- Job: takes a servo motor's torque to the centre gear that turns a robot's first axis.
- Datum: the motor's flange face; distances run along its shaft.
- Motor shaft: 38.013 mm across, 80 long, with a 10 × 8 key from 12 to 77 mm.
- Centre gear: module 3, 80 teeth, 20° pressure angle, face from 98 to 123 mm, axis 159 mm away.
- The pinion goes in with the motor, through a bore of 90 mm. The room ends 135 mm from the flange.
- Torque 27 N m, 67.5 at peak, both ways; up to 4,250 rpm, in oil.
- It must not creep on the shaft.
- 60 a year.

A centre distance of 159 mm with module 3 asks for 106 teeth in all, so the pinion has 26. Its tips measure 84 mm and pass the 90 mm bore with 3 mm to spare all round.

The shaft ends 18 mm short of the centre gear, so the pinion has to reach. I make teeth and hub one piece, 118 mm long. The 60 mm hub grips the shaft over 73 mm, and the teeth hang beyond its end. The bore is 0.04 mm under the shaft, so the pinion is shrunk on warm over the key, and 7.8 mm of hub remain above the keyway. The price is a puller when the motor is changed.

The teeth are 30 wide against 25, so the centre gear's whole face stays covered if either sits a little off. At 4,250 rpm they run at 17 m/s. That calls for hobbed, case-hardened 16MnCr5 with its flanks ground afterwards.

CAD program (FreeCAD, mm):

```python
"""Pinion A1. z = 0 is its toothed end, 125 mm from the motor's flange face; z runs toward the motor."""

import math
import FreeCAD as App
import Part
from FreeCAD import Vector


def polar(r, angle):
    return Vector(r * math.cos(math.radians(angle)), r * math.sin(math.radians(angle)), 0)


LEAD_IN = 0.5
TIGHT = 0.04  # comes off the bore, which is shrunk onto the shaft
SNUG = 0.013  # goes on shafts under bearings and keyed hubs

key_width, key_height, key_sunk = 10, 8, 5
module, teeth, width = 3, 26, 30
tip_diameter, hub_diameter, length = 84, 60, 118
shaft_diameter = 38
bore_diameter = shaft_diameter + SNUG - TIGHT


def revolved(profile, way):
    """The solid inside a profile of (diameter, z), drawn from the axis toward way."""
    profile = [(0, profile[0][1]), *profile, (0, profile[-1][1])]
    points = [way * (d / 2) + Vector(0, 0, z) for d, z in profile]
    half = Part.Face(Part.makePolygon(points + points[:1]))
    return half.revolve(Vector(0, 0, 0), Vector(0, 0, 1), 360)


def keyway_top(d):
    return d / 2 - key_sunk + key_height + 0.2


BACKLASH = 0.05


def half_gap(module, teeth, r, backlash=BACKLASH):
    """Half the angle of a 20 degree involute tooth gap at radius r."""
    involute = lambda a: math.tan(a) - a
    base = module * teeth / 2 * math.cos(math.radians(20))
    return math.degrees((math.pi / 2 + backlash / module) / teeth - involute(math.radians(20)) + involute(math.acos(min(base / r, 1))))


def spline(points):
    curve = Part.BSplineCurve()
    curve.interpolate(points)
    return curve.toShape()


pitch = module * teeth / 2
root, tip = pitch - 1.25 * module, pitch + 1.1 * module
start = max(root, pitch * math.cos(math.radians(20)))
flank = [polar(r, half_gap(module, teeth, r)) for r in (start + (tip - start) * k / 4 for k in range(5))]
foot = polar(root, half_gap(module, teeth, start))
other_flank = [Vector(p.x, -p.y, 0) for p in reversed(flank)]
other_foot = Vector(foot.x, -foot.y, 0)
top = Vector(tip + 1, 0, 0)
gap = Part.Face(Part.Wire([
    Part.makeLine(other_foot, foot),
    Part.makeLine(foot, flank[0]),
    spline(flank),
    Part.makeLine(flank[-1], top),
    Part.makeLine(top, other_flank[0]),
    spline(other_flank),
    Part.makeLine(other_flank[-1], other_foot),
])).extrude(Vector(0, 0, width))

# the seam of the outside lies in a tooth gap, that of the bore in the keyway
blank = revolved([
    (tip_diameter - 2 * LEAD_IN, 0),
    (tip_diameter, LEAD_IN),
    (tip_diameter, width - LEAD_IN),
    (tip_diameter - 2 * LEAD_IN, width),
    (hub_diameter, width),
    (hub_diameter, length - LEAD_IN),
    (hub_diameter - 2 * LEAD_IN, length),
], Vector(0, 1, 0))
bore = revolved([
    (bore_diameter + 2 * LEAD_IN, 0),
    (bore_diameter, LEAD_IN),
    (bore_diameter, length - LEAD_IN),
    (bore_diameter + 2 * LEAD_IN, length),
], Vector(1, 0, 0))
keyway = Part.makeBox(keyway_top(shaft_diameter), key_width, length, Vector(0, -key_width / 2, 0))

part = blank.cut(bore).cut(keyway)
gaps = [gap.rotated(Vector(0, 0, 0), Vector(0, 0, 1), (180 + 360 * i) / teeth) for i in range(teeth)]
part = part.cut(gaps)

result = part.removeSplitter()
Part.show(result)
```
